On a belt sander for pipes, one run of the belt and the drive wheel face the user's hands, and this part shields them. Take the wheel's axis as origin, heights downward from the flat underside of the arm above, and lengths toward an idler 216 mm away. The 40 mm belt runs from 10 to 50 mm down, the wheel from 8 to 52 mm. The belt's outer face is 30.8 mm to the side at the wheel and 20.8 mm at the idler, whose flanges are 47 mm across; it wraps the wheel by 125 degrees on the side away from the idler. The arm has two M5 threads from below, 15 and 153 mm along and 45.5 mm to the side. A 25 g belt may snap at 10 m/s. Sparks and grit hit it constantly. 4,000 a year.

Sparks and a whipping belt call for steel. One strip of 1.5 mm S355, laser cut, bent and painted, makes the whole shield without a press tool.

A flat wall covers the run to 168 mm along, short of the idler's flange. Its inner face is 36.2 mm to the side, 5.4 mm from the belt at the wheel and more further out. The strip then rolls round the wheel by 115 degrees and ends just before the belt leaves it. It reaches 54 mm down, 2 mm past the wheel. The lower side stays open, so a belt can be slipped off.

Two tabs, 16 mm wide, fold outward from the top edge and lie under the arm, with 5.5 mm holes for M5 screws. Reliefs beside each tab let it fold without tearing, and the holes stay about 3.5 mm clear of the bend. A snapped belt carries about 1.3 J; a test must show that the tabs hold.

The part in CadQuery (millimetres):

```python
"""Guard."""

import math
import cadquery as cq

LUGS = [(-153, -45.5), (-15, -45.5)]
GUARD_T, GUARD_R, GUARD_X, GUARD_END, GUARD_H, GUARD_WRAP, GUARD_TAB, GUARD_HOLE = 1.5, 37.7, 3, -168, 54, 115, 16, 5.5

t, r = GUARD_T, GUARD_R

guard = (
    cq.Workplane("YZ", origin=(GUARD_X, 0, 0))
    .moveTo(-r, -GUARD_H)
    .rect(t, GUARD_H - 0.3, centered=False)
    .revolve(GUARD_WRAP, (0, 0), (0, 1))
)

side = cq.Workplane("XZ", origin=(0, t - r, 0))
wall = (
    side.moveTo(GUARD_END, -GUARD_H)
    .rect(GUARD_X - GUARD_END, GUARD_H - 0.3, centered=False)
    .extrude(t)
    .edges("|Y and <X")
    .fillet(4)
)
reliefs = side.pushPoints([(x, -1.5 * t) for x, _ in LUGS]).rect(GUARD_TAB + 3, 3 * t).extrude(t)  # bend reliefs
guard = guard.union(wall.cut(reliefs))

c = math.sqrt(0.5)
for x, y in LUGS:
    tab = (
        cq.Workplane("YZ", origin=(x, 0, 0))
        .moveTo(t - r, -3 * t)
        .lineTo(t - r, -2 * t)
        .threePointArc((-r - t + 2 * t * c, -2 * t + 2 * t * c), (-r - t, 0))
        .lineTo(y, 0)
        .lineTo(y, -t)
        .lineTo(-r - t, -t)
        .threePointArc((-r - t + t * c, -2 * t + t * c), (-r, -2 * t))
        .lineTo(-r, -3 * t)
        .close()
        .extrude(GUARD_TAB / 2, both=True)
    )
    tip = (
        cq.Workplane("XY")
        .moveTo(x - GUARD_TAB / 2, y)
        .lineTo(x - GUARD_TAB / 2, y - 0.1)
        .threePointArc((x, y - 0.1 - GUARD_TAB / 2), (x + GUARD_TAB / 2, y - 0.1))
        .lineTo(x + GUARD_TAB / 2, y)
        .close()
        .extrude(-t)
    )
    guard = guard.union(tab).union(tip)

holes = cq.Workplane("XY").pushPoints(LUGS).circle(GUARD_HOLE / 2).extrude(-t)

result = guard.cut(holes)
```
